Spilt liquid, up to 20 mL, and 70% ethanol can run down beside the 22 keys of a thermal cycler, and this seal under the console must keep them off the circuit board while each 3.5 mm switch stem moves 0.25 mm through it. From the middle of the rear edge of the window over the display, with x to the user's left and y down the slope to the front, stems stand at x 0, ±26.3, ±52.6 on y 71.5 mm; x 0, ±26.3 on y 87, 99, 111, 123; (69, 111); and 12 mm each way round (-61, 111); the console's openings leave 0.4 mm round caps of 15 x 7 mm, or 7 x 7 mm at the last four. Bosses of 5.8 mm come down at (±39.5, 79), (13, 79), (±13, 111), (52, 111), (-61, 111) and (-75, 76), side walls stand at x ±84.5, the display's board ends at y 59.5, and 3,000 are needed a year.

Each stem needs a seal that moves with it and hardly adds to the key's force. One sheet of 0.5 mm EPDM rubber closes all 22 openings. EPDM stands water and ethanol, and a steel-rule die cuts the sheet in one stroke.

The stem holes are 3.2 mm, so the rubber stretches by 0.3 mm, or 9%, and grips the 3.5 mm stems. Between stem and opening at least 2.15 mm of rubber is free to flex, enough for 0.25 mm of travel without sliding on the stem.

The sheet measures 164 x 68.5 mm and is glued to the console's underside, so liquid that enters an opening stays in it. It starts at y 63 mm, 3.5 mm clear of the display's board, and ends 2.5 mm short of each side wall.

Eight holes of 6.2 mm pass the bosses with 0.2 mm all round. The narrowest glued strip, between a boss hole and a key opening, is 2 mm.

The part in build123d (millimetres):

```python
"""Key membrane."""

import math
from build123d import *

OVERLAY_L = 131.5
WINDOW_L = 63
KEY_PITCH = 26.3
KEY_ROWS = (87, 99, 111, 123)
SOFT_KEY_Y = 71.5
KEYS = [(k * KEY_PITCH, SOFT_KEY_Y) for k in (2, 1, 0, -1, -2)] + [(k * KEY_PITCH, y) for y in KEY_ROWS for k in (1, 0, -1)] + [(69, KEY_ROWS[2])]
ARROWS = [(-61 + dx, KEY_ROWS[2] + dy) for dx, dy in ((0, -12), (12, 0), (-12, 0), (0, 12))]
STEM_D = 3.5
MEMBRANE_T = 0.5
KEYBOARD_SCREWS = (39.5, 79), (-39.5, 79), (13, 79), (13, 111), (-13, 111), (52, 111), (-61, 111), (-75, 76)


def patch(x0, x1, y0, y1, r=0):
    with BuildSketch() as sketch:
        with Locations(((x0 + x1) / 2, (y0 + y1) / 2)):
            Rectangle(abs(x1 - x0), abs(y1 - y0))
        if r:
            fillet(sketch.vertices(), r)
    return sketch.sketch


def discs(d, at=((0, 0),)):
    with BuildSketch() as sketch:
        with Locations(*at):
            Circle(d / 2)
    return sketch.sketch


def membrane_flat():
    """Shuts the key holes from below and grips each switch's stem."""
    return patch(-82, 82, WINDOW_L, OVERLAY_L, 2) - discs(STEM_D - 0.3, KEYS + ARROWS) - discs(6.2, KEYBOARD_SCREWS)


sketch = membrane_flat()
plane = Plane.XY
depth = MEMBRANE_T
angle = 0
both = False

solids = []
for face in sketch.faces():
    with BuildPart() as part:
        extrude(face, abs(depth), dir=(0, 0, math.copysign(1, depth)), both=both)
        if angle:
            draft(part.faces().filter_by(Plane.XY, reverse=True), Plane.XY, angle * math.copysign(1, depth))
    solids.append(plane * part.part.solid())

result = Part(solids)
```
